A honey strainer hangs by two wire handles, and each handle end turns in a bracket on the strainer's outer wall. That bracket is your part: 12,000 a year, four on each strainer.

The wall is stainless sheet, 0.6 mm thick, with an outside radius of 116.1 mm. Take the pivot's centre as datum. The wall is free for 19 mm below it, 17 mm above it and 20 mm to each side. Another sieve slides inside the wall with 1.5 mm of clearance, so nothing may stand out there.

The pivot is a 4 mm wire, level, and 13° off square to the wall. It ends against the wall, runs straight for 8 mm, then bends upward. After fitting, its last 2 mm are pinched to 5.5 mm by two punches, 4 mm deep and 10 mm high, which come in along the wall from both sides. The pinched end must not pull out.

Expect 25 N upward, or 50 N when one handle carries everything. Honey and hot water reach every surface.

The wire's end needs room behind a plate, and the punches need a way in from both sides. A hat section that is open at both ends gives both.

It is pressed from 0.8 mm annealed stainless strip, 304. At 12,000 a year a compound die pays: it pierces and blanks, and one more stroke forms the hat and curves it to the wall's 116.1 mm radius.

- **Face:** 8 mm off the wall, where the wire's straight part ends. Behind it are 7.2 mm of depth and 12.4 mm of height for the punches.
- **Hole:** 4.4 mm. Crossed at 13°, it leaves 4.4 cos 13° − 0.8 sin 13° = 4.1 mm for the wire, and still holds the 5.5 mm tip.
- **Flanges:** the piece is 28 mm long and 30 mm high, with 3 mm corners. Three spot welds above and three below hold it without piercing the wall.

At 50 N, each web bends at a nominal 25 × 7.2 / 3.0 = 60 MPa, against a yield of 215 MPa. Peaks at the hole and bends are higher, and need a load test.

The model, in FreeCAD:

```python
"""Bracket.

The origin lies on the axis of the strainer's round wall, level with the pivot. X points outward through the hole, Z up.
"""

import math

import FreeCAD as App
import Part
from FreeCAD import Vector

RIM_D, CURL_D = 240, 4.5
SHEET = 0.6  # the strainer's wall
BAND_R = RIM_D / 2 - CURL_D + SHEET
STRIP, STRIP_BEND = 0.8, 1.6  # thickness, inside radius
BRACKET_L, BRACKET_H, BRACKET_CORNER = 28, 30, 3
FACE_H, STAND_OFF = 14, 8
PIVOT_D = 4.4
WELD_D, WELD_DEPTH, WELD_Z = 3, 0.1, 11.5
WELD_PITCH = 4.5  # degrees
FACE_R = BAND_R + STAND_OFF

X_AXIS, Z_AXIS = Vector(1, 0, 0), Vector(0, 0, 1)


def bend(y, z, radius, start, end):
    """An arc about (y, z) in the YZ plane, between two angles in degrees."""
    angles = [math.radians(a) for a in (start, (start + end) / 2, end)]
    points = [Vector(0, y + radius * math.cos(a), z + radius * math.sin(a)) for a in angles]
    return Part.Arc(*points).toShape()


def hat_body(foot_r, face_r, face_h, foot_bend, face_bend):
    """A solid hat section, revolved about the wall's axis."""
    foot_y, foot_z = foot_r + foot_bend, face_h / 2 + foot_bend
    face_y, face_z = face_r - face_bend, face_h / 2 - face_bend
    back = Part.makePolygon([
        Vector(0, foot_r, foot_z),
        Vector(0, foot_r, BRACKET_H / 2),
        Vector(0, 0, BRACKET_H / 2),
        Vector(0, 0, -BRACKET_H / 2),
        Vector(0, foot_r, -BRACKET_H / 2),
        Vector(0, foot_r, -foot_z),
    ])
    edges = back.Edges + [
        bend(foot_y, -foot_z, foot_bend, 180, 90),
        Part.makeLine(Vector(0, foot_y, -face_h / 2), Vector(0, face_y, -face_h / 2)),
        bend(face_y, -face_z, face_bend, -90, 0),
        Part.makeLine(Vector(0, face_r, -face_z), Vector(0, face_r, face_z)),
        bend(face_y, face_z, face_bend, 0, 90),
        Part.makeLine(Vector(0, face_y, face_h / 2), Vector(0, foot_y, face_h / 2)),
        bend(foot_y, foot_z, foot_bend, 270, 180),
    ]
    return Part.Face(Part.Wire(edges)).revolve(Vector(0, 0, 0), Z_AXIS, 360)


outside = hat_body(BAND_R + STRIP, FACE_R, FACE_H, STRIP_BEND, STRIP_BEND + STRIP)
inside = hat_body(BAND_R, FACE_R - STRIP, FACE_H - 2 * STRIP, STRIP_BEND + STRIP, STRIP_BEND)

outline = Part.makeBox(RIM_D, BRACKET_L, BRACKET_H, Vector(0, -BRACKET_L / 2, -BRACKET_H / 2))
corners = [e for e in outline.Edges if abs(e.tangentAt(e.FirstParameter).x) > 0.99]
outline = outline.makeFillet(BRACKET_CORNER, corners)
outline = outline.cut(Part.makeCylinder(PIVOT_D / 2, RIM_D, Vector(0, 0, 0), X_AXIS))
bracket = outside.cut(inside).common(outline)

# the dimples that the spot welds leave
welds = []
for z in (WELD_Z, -WELD_Z):
    weld = Part.makeCylinder(WELD_D / 2, STRIP, Vector(BAND_R + STRIP - WELD_DEPTH, 0, z), X_AXIS)
    for k in (-1, 0, 1):
        welds.append(weld.rotated(Vector(0, 0, 0), Z_AXIS, k * WELD_PITCH))
bracket = bracket.cut(welds)

result = bracket.removeSplitter()
Part.show(result)
```
